A servo motor's stator, 54.08 mm across and 30 mm long, must be held and cooled at z = 13 to 43, with its winding, 47 mm across, reaching z = 48.5. End parts centre with 53.97 mm spigots, 6 mm long at z = 0 and 4.5 mm at z = 64, by M3 screws at (16.5, 26.5) and its quarter turns, at the rear also at their mirror images. A sealed socket on the face x = −30 needs a 12 × 10 mm window at z = 53.5 and two M2.5 screws at y = ±9.8, z = 51; four M4 heads, 7 mm across, sit at the front on a 70 mm circle at 45° and need a straight key from behind. The motor must pass an 84 mm hole; 800 are needed a year.

The outline is constant along the length, so I saw it from an extruded 6063 profile, 60 mm square. Its corners are recessed by 10.5 mm, with slanted floors, which gives the M4 heads and their key a straight path. The ribs beside them take the M3 threads.

The stator is shrunk into a 54 mm bore. At 150 °C the housing grows by 54 × 130 × 23×10⁻⁶ = 0.16 mm, twice the 0.08 mm of interference, so the stator drops in up to a stop.

That stop is a 49 mm bore from z = 43 to 59, which clears the winding. It also thickens the wall behind the socket. The M2.5 holes are drilled 5.55 mm deep; in a 54 mm bore there would be under 5 mm of wall, and they would break into the motor. The last 5 mm open to 54 mm again for the rear spigot.

CAD program (CadQuery, mm):

```python
"""Stator housing. A length of extruded profile, thick enough behind the stator for blind socket screws. Origin: its front face."""

import cadquery as cq
from math import dist

EDGE = 0.5
FINE = 0.3
PITCH = {2: 0.4, 2.5: 0.45, 3: 0.5, 4: 0.7, 5: 0.8, 6: 1.0}
MOUTH = 0.3  # chamfer of a tapped hole
RUN_OUT = 3  # pitches drilled below a blind thread
HUB_W = 57
COVER_T = 6
FLANGE_T = 8
ADAPTER_T = 10
MOTOR_W = 60
MOTOR_FLANGE_T = 8
HOUSING_L = 64
FLUTE, FLUTE_SLANT, FLUTE_R, RIB_R = 19.5, 4.5, 3.1, 1.5  # the recessed corners, with slanted floors
TIE_X, TIE_Y = 16.5, 26.5
TIES = [(-TIE_X, -TIE_Y), (TIE_Y, -TIE_X), (TIE_X, TIE_Y), (-TIE_Y, TIE_X)]
CAP_SCREWS = [(-x, y) for x, y in TIES]
MOTOR_BORE = 54
JOINT_SPIGOT = 4.5
BLANK_D = 73
CORNER_THREAD = 9
STOP_BORE, STACK_Z = 49, 21  # the stator is shrunk in from the front, up to this narrower bore
STACK_L = 30
SLOT_R = 2
SOCKET_THREAD = 4.2
POWER_SCREW = (9.8, 0)
POWER_SLOT = (12, 10)
POWER_SLOT_Z = 2.5
HUB_Z = COVER_T  # from here to POWER_Z: heights in the whole drive wheel; only POWER_Z - HOUSING_Z = 51 is used here
RIM_Z = HUB_Z + HUB_W
ADAPTER_Z = RIM_Z + FLANGE_T
MOTOR_Z = ADAPTER_Z + ADAPTER_T
HOUSING_Z = MOTOR_Z + MOTOR_FLANGE_T
POWER_Z = MOTOR_Z + 59


def broken(corners):
    """Corners (diameter, z) or (diameter, z, chamfer) of a turned section, as points (radius, z)."""
    points, out = [(c[0] / 2, c[1]) for c in corners], []
    for k, (corner, here) in enumerate(zip(corners, points)):
        if len(corner) == 2:
            out.append(here)
            continue
        for there in (points[k - 1], points[(k + 1) % len(points)]):
            share = corner[2] / dist(here, there)
            out.append(tuple(a + (b - a) * share for a, b in zip(here, there)))
    return out


def half_section(corners):
    """The half section of a turned piece, to revolve about Z."""
    return cq.Workplane("XZ").polyline(broken(corners)).close()


def tapped(size, depth):
    """The cutter of a tapped hole that goes down from z = 0."""
    core, drilled = size - PITCH[size], depth + RUN_OUT * PITCH[size]
    floor = [(core, -depth), (core, -drilled), (0, -drilled)]
    section = half_section([(0, 0), (size + 2 * MOUTH, 0), (size, -MOUTH), (size, -depth), *floor])
    return section.revolve(360, (0, 0), (0, 1))


def motor_outline(length):
    """The motor's square section with its four recessed corners."""
    half = MOTOR_W / 2

    def reach(edge):
        return max(abs(edge.Center().x), abs(edge.Center().y))

    return (
        cq.Workplane("XY")
        .rect(MOTOR_W, 2 * FLUTE)
        .extrude(length)
        .union(cq.Workplane("XY").rect(2 * FLUTE, MOTOR_W).extrude(length))
        .edges("|Z").filter(lambda e: reach(e) < half - 1).chamfer(FLUTE_SLANT)
        .edges("|Z").filter(lambda e: reach(e) < half - 1).fillet(FLUTE_R)
        .edges("|Z").filter(lambda e: reach(e) > half - 1).fillet(RIB_R)
    )


def side_face(out):
    """A plane parallel to the motor's -x side, looking outward: its x is the product's -y, its y is up."""
    return cq.Plane(origin=(-out, 0, 0), xDir=(0, -1, 0), normal=(-1, 0, 0))


def pair(at, rise=0):
    return [(-at[0], at[1] + rise), (at[0], at[1] + rise)]


STACK_STOP, JOINT_SEAT = STACK_Z + STACK_L - MOTOR_FLANGE_T, JOINT_SPIGOT + EDGE
HOUSING_SECTION = [
    (MOTOR_BORE, 0, EDGE), (BLANK_D, 0), (BLANK_D, HOUSING_L), (MOTOR_BORE, HOUSING_L, EDGE), (MOTOR_BORE, HOUSING_L - JOINT_SEAT),
    (STOP_BORE, HOUSING_L - JOINT_SEAT, FINE), (STOP_BORE, STACK_STOP, FINE), (MOTOR_BORE, STACK_STOP)]

corner_hole = tapped(3, CORNER_THREAD)
front_holes = (
    cq.Workplane("XY")
    .pushPoints(TIES)
    .eachpoint(corner_hole.rotate((0, 0, 0), (1, 0, 0), 180).val(), True)
)
back_holes = (
    cq.Workplane("XY", origin=(0, 0, HOUSING_L))
    .pushPoints(TIES + CAP_SCREWS)
    .eachpoint(corner_hole.val(), True)
)
power_slot = (
    cq.Workplane(side_face(MOTOR_W / 2))
    .center(0, POWER_Z + POWER_SLOT_Z - HOUSING_Z)
    .rect(*POWER_SLOT)
    .extrude(-MOTOR_W / 4)
    .edges("|X")
    .fillet(SLOT_R)
)
power_holes = (
    cq.Workplane(side_face(MOTOR_W / 2))
    .pushPoints(pair(POWER_SCREW, POWER_Z - HOUSING_Z))
    .eachpoint(tapped(2.5, SOCKET_THREAD).val(), True)
)

housing = (
    motor_outline(HOUSING_L)
    .intersect(half_section(HOUSING_SECTION).revolve(360, (0, 0), (0, 1)))
    .cut(front_holes)
    .cut(back_holes)
    .cut(power_slot)
    .cut(power_holes)
)

result = housing
```
